Please design the floor of a nut basket for a table-top nutcracker. Measure from the basket's vertical axis and the table.

Its top is 16 mm above the table. Twenty slats, 17 mm wide, and two posts, 20 mm wide, stand round it at 22 equal steps, with the posts opposite each other. The slats meet its edge 117 mm from the axis and will be notched to suit its thickness. Each post has a shoulder resting on top, from 102 to 117.2 mm out; the rest of the post passes outside the edge down to the table. Two hoops run round the outside, 21 and 71 mm up, nailed to every slat and post.

It carries 15 N of nuts. A sideways push puts 5 N m on each post's foot, and a slat may be pushed with 20 N at its top, 100 mm up. Kitchens swing by 4 points of wood moisture. Nothing underneath may touch the table. We need 3,000 a year.

A solid board this wide would move about 2 mm across its grain with the seasons and strain the slat joints, so the disc is routed from plywood.

It is 12 mm thick, which leaves 4 mm clear of the table. The edge is a 234.6 mm circle with 22 flats cut at 117 mm from the axis, each 17 mm wide: a glue face as wide as a slat, which also marks its place. The top edge is rounded by 2 mm to lead the posts on, so about 10.5 mm of each flat's height is left for glue. A 20 N push at a slat's top would then put about 6 MPa on the joint if it stood alone. Wood tears across its grain at some 3 to 5 MPa, so the glue can't hold this by itself: the upper hoop must. With the joint as a mere hinge 10 mm up, the hoop takes 20 x 90 / 61, or about 30 N. Pushed outward, the slat leans on the hoop itself. Pushed inward, it hangs on its nail, 1.3 mm thick and 6 mm deep in mahogany, which when new holds about 54 x 0.45^2.5 x 1.3 x 6, or 57 N. Damp and dry seasons loosen nails, so a basket must be taken through some swings of 4 points and its slats then pushed inward with 20 N, before the 3,000 are begun. Until the hoops are on, the slats must not be pushed.

Two 3.4 mm holes under each post, 109 mm out and 10 mm apart, take wood screws driven up into the shoulder. Two in line across the post's width resist its rocking. They are countersunk from below so that the heads lie flush.

The part in FreeCAD (millimetres):

```python
"""Base. Its underside is at z = 0, which is 4 mm above the table."""

import FreeCAD as App
import Part
from FreeCAD import Vector
from math import cos, hypot, radians, sin

PLACES = 22
STEP = 360 / PLACES
SLAT_W = 17
WALL_R = 122  # to the outer faces of slats and posts
BASE_EDGE = 2
BASE_T = 12
SEAT_R = 117  # to the base's flats, each as wide as the slat that is glued on it
BASE_R = hypot(SEAT_R, SLAT_W / 2)
SQUARE = 20
POST_X = WALL_R - SQUARE / 2
BAR_L = 2 * POST_X - SQUARE
FIX_X, FIX_APART = BAR_L / 2 + 7, 10  # two to a post, one behind the other against rocking
FIX_PLACES = [(x, y) for x in (FIX_X, -FIX_X) for y in (-FIX_APART / 2, FIX_APART / 2)]
FIX_CLEAR = 3.4
FIX_SINK = 6.4

corner_r = SEAT_R / cos(radians(STEP / 2))
corners = [
    Vector(corner_r * cos(radians(a)), corner_r * sin(radians(a)), 0)
    for a in [(i + 0.5) * STEP for i in range(PLACES)]
]
flats = Part.Face(Part.makePolygon(corners + corners[:1])).extrude(Vector(0, 0, BASE_T))

base = Part.makeCylinder(BASE_R, BASE_T)
top = max(base.Faces, key=lambda f: f.CenterOfMass.z)
base = base.makeFillet(BASE_EDGE, top.Edges).common(flats)

for x, y in FIX_PLACES:
    base = base.cut(Part.makeCylinder(FIX_CLEAR / 2, BASE_T, Vector(x, y, 0)))
    base = base.cut(Part.makeCone(FIX_SINK / 2, 0, FIX_SINK / 2, Vector(x, y, 0)))

result = base
Part.show(result)
```
